Two switch levers side by side must move as one under a thumb pushing with up to 40 N. Design the bar that joins them; 200,000 a year, indoors.

Datum: the levers' common pivot axis, and the middle between them. The lever paddles are centred 13.5 mm to each side. Each is 18.6 mm long along the axis and 3.4 mm thick, and ends 13.4 mm out. The middle of its tip bears a gate scar, which needs room 3.2 mm across and 0.4 mm deep. Each outer end face has a 1.48 mm hole, 8 mm deep, 11.8 mm out, for a 1.5 mm grooved pin. The bar may be 54 mm long. Behind it, the housing's round guards reach 8.6 mm out.

A clear label cover, 33 mm long, snaps over the front, which lies 14.7 mm out. Inside it reaches from 5.03 mm on one side of the levers' mid-plane to 3.03 mm on the other. On the 5 mm side two hooks, 4.2 mm wide and 5.6 mm either side of the middle, catch 13 mm out. On the other side two beads, 5 mm wide, stand at the lever centres, 12.2 to 13.3 mm out.

The bar has to fit closely on both paddles and carry the label cover. I mould it in PA6 V0, 51 mm long.

Two sockets, 3.5 × 18.8 mm, take the paddles with 0.05 mm a side across their thickness, so the levers move together with little play. They leave a 1.3 mm front wall, 0.9 mm where it is hollowed for the gate scars. Pins through the ends hold the bar on. Their holes are 1.54 mm. The pins' ridges are about 1.6 mm across, so they press lightly through the bar and grip harder in the levers' 1.48 mm. At 11.8 mm out a hole would nearly break through the bar's back at 11 mm, so a small lug at each end adds 0.9 mm behind it. The lugs end 10.1 mm out, 1.5 mm clear of the guards.

One long side stands out to 5 mm as a lip, notched under the two hooks to leave ledges at 13 mm. The other side has two 7 mm windows for the beads. The windows need one side core in the mould and the pin holes one at each end.

CAD program (CadQuery, mm):

```python
"""Tie."""

import cadquery as cq

POLE = 27
DRAFT = 0.5
TIGHT = 0.02
SIDE = POLE / 2
LEVER_TIP = (1.7, 11)
PADDLE_W = 18.6
TIE_L, TIE_W, TIE_LIP, TIE_BACK, TIE_FRONT, SOCKET, BEAD, BEAD_W = 51, 6, 5, 11, 14.7, 13.4, 12.2, 7
TIE_PIN_Z = 11.8
TIE_PIN_D = 1.5
CHANNEL_HOOKS = (-5.6, 5.6)
CHANNEL_HOOK_W = 4.2
HOOK_FACE = 13


def level(z):
    return cq.Workplane("XY", origin=(0, 0, z))


top, socket = TIE_W / 2, LEVER_TIP[0] + 0.05
half = [(top, TIE_L / 2), (-top, TIE_L / 2), (-top, 19.8), (-TIE_LIP, 15.6)]
outline = half + [(x, -y) for x, y in reversed(half)]
profile = cq.Sketch().polygon(outline + outline[:1]).vertices().fillet(1)

tie = (
    level(TIE_BACK)
    .placeSketch(profile)
    .extrude(TIE_FRONT - TIE_BACK, taper=DRAFT)
    .faces(">Z")
    .edges()
    .fillet(0.4)
)

# lugs and holes for the pins that hold it on the levers
lug_in, lug_out = SIDE + PADDLE_W / 2 + 0.2, TIE_L / 2 - 0.1
for end in (-1, 1):
    lug = (
        level(TIE_BACK)
        .center(0, end * (lug_in + lug_out) / 2)
        .rect(2 * 1.7, lug_out - lug_in)
        .extrude(-0.9, taper=DRAFT)
    )
    pin = (
        cq.Workplane("XZ", origin=(0, end * TIE_L / 2, TIE_PIN_Z))
        .circle(TIE_PIN_D / 2 + TIGHT)
        .extrude(4, both=True)
    )
    tie = tie.union(lug).cut(pin)

for y, width in ((-SIDE, PADDLE_W + 0.2), (0, 5), (SIDE, PADDLE_W + 0.2)):
    tie = tie.cut(
        level(TIE_BACK).center(0, y).rect(2 * socket, width).extrude(SOCKET - TIE_BACK, taper=DRAFT)
    )

# room for each lever's gate scar, and a window for each of the label cover's beads
sides = [(0, -SIDE), (0, SIDE)]
tie = tie.cut(level(SOCKET).pushPoints(sides).circle(1.6).extrude(0.4))
tie = tie.cut(
    level(BEAD).center(top / 2, 0).pushPoints(sides).rect(top, BEAD_W).extrude(SOCKET - BEAD)
)

tie = tie.cut(
    level(TIE_BACK)
    .pushPoints([(-(TIE_LIP + top) / 2, y) for y in CHANNEL_HOOKS])
    .rect(TIE_LIP - top, CHANNEL_HOOK_W + 0.2)
    .extrude(HOOK_FACE - TIE_BACK)
)

result = tie
```
